A robot's motor harness climbs the outside of its upper arm, where spatter and knocks reach it. Design the cover over that stretch; 300 a year.

The harness is 14 mm across and lies on the centreline of a flat steel tray 82 mm wide, with its middle up to 18.5 mm off the tray. Clamps hold it at both ends. Measured along the arm from the shoulder axis, the free stretch between them runs from 175 to 490 mm.

The tray is held by eight M5 screws, 33 mm either side of the centreline, at 210, 226, 444 and 460 mm. They are long enough to take up to 1.5 mm more under their heads.

A welding cable 18 mm thick climbs beside the harness, its middle 18 mm off the tray. At the lower end its near edge is 27 mm from the centreline; from there it moves away. It must be replaceable with the cover in place.

The welding cable limits the width and the harness the height. A hat-shaped channel, 42 mm wide and 28 mm high inside, meets both. Its outer wall stands at 22.5 mm, 4.5 mm from the welding cable, and the harness has 28 − 18.5 − 7 = 2.5 mm above it.

I use 1.5 mm DC01, laser-cut and bent four times. That is all the thickness the tray's screws can take, and the folds make the channel stiff. The flanges reach the tray's edges and use its eight screws, so the cover needs no fasteners of its own. They lie flat, and the welding cable crosses above them.

The cover runs from 204 to 466 mm, which leaves both clamps free to open. Its top has no holes, since even a 5 mm one would let spatter in beside the harness. The edges are brushed round, since cables lie against them, and then painted.

The model, in FreeCAD:

```python
"""Cable cover. z runs along the arm from the shoulder axis, x across it from the tray's centreline. The tray's outer face lies at y = -197, and the cover rises from it toward -y."""

import math
import FreeCAD as App
import Part
from FreeCAD import Vector

CLEARANCE = {5: 5.5}  # ISO 273 medium

BRACKET_T = 4
TRAY_Y = -193
TRAY_T = BRACKET_T
TRAY_HALF = 41
TRAY_PADS = (218, 452)
CHANNEL_T, CHANNEL_HALF, CHANNEL_DEPTH = 1.5, 21, 28
TRAY_SCREWS = [Vector(x, TRAY_Y, z + step) for x in (-33, 33) for z in TRAY_PADS for step in (-8, 8)]


def outline(z, corners):
    """A closed wire across z, through square corners (x, y) or (x, y, radius)."""
    spots, bends, edges = [Vector(c[0], c[1], z) for c in corners], [], []
    for k, (here, corner) in enumerate(zip(spots, corners)):
        if len(corner) == 2:
            bends.append([here])
            continue
        r = corner[2]
        back = (spots[k - 1] - here).normalize()
        on = (spots[(k + 1) % len(spots)] - here).normalize()
        bends.append([here + back * r, here + (back + on) * (r * (1 - math.sqrt(0.5))), here + on * r])
    for bend, following in zip(bends, bends[1:] + bends[:1]):
        if len(bend) == 3:
            edges.append(Part.Arc(*bend).toShape())
        edges.append(Part.LineSegment(bend[-1], following[0]).toShape())
    return Part.Wire(edges)


y, half = TRAY_Y - TRAY_T, CHANNEL_HALF
t, r = CHANNEL_T, 2
start, end = TRAY_PADS[0] - 14, TRAY_PADS[1] + 14

# Bent sheet: the face on the tray and inside the channel, then back along the outside
profile = outline(start, [
    (TRAY_HALF, y),
    (half, y, r + t),
    (half, y - CHANNEL_DEPTH, r),
    (-half, y - CHANNEL_DEPTH, r),
    (-half, y, r + t),
    (-TRAY_HALF, y),
    (-TRAY_HALF, y - t),
    (-half - t, y - t, r),
    (-half - t, y - CHANNEL_DEPTH - t, r + t),
    (half + t, y - CHANNEL_DEPTH - t, r + t),
    (half + t, y - t, r),
    (TRAY_HALF, y - t),
])
cover = Part.Face(profile).extrude(Vector(0, 0, end - start))

# Clearance holes
holes = [Part.makeCylinder(CLEARANCE[5] / 2, TRAY_T + CHANNEL_T + 1, s, Vector(0, -1, 0)) for s in TRAY_SCREWS]
cover = cover.cut(Part.makeCompound(holes))

result = cover
Part.show(result)
```
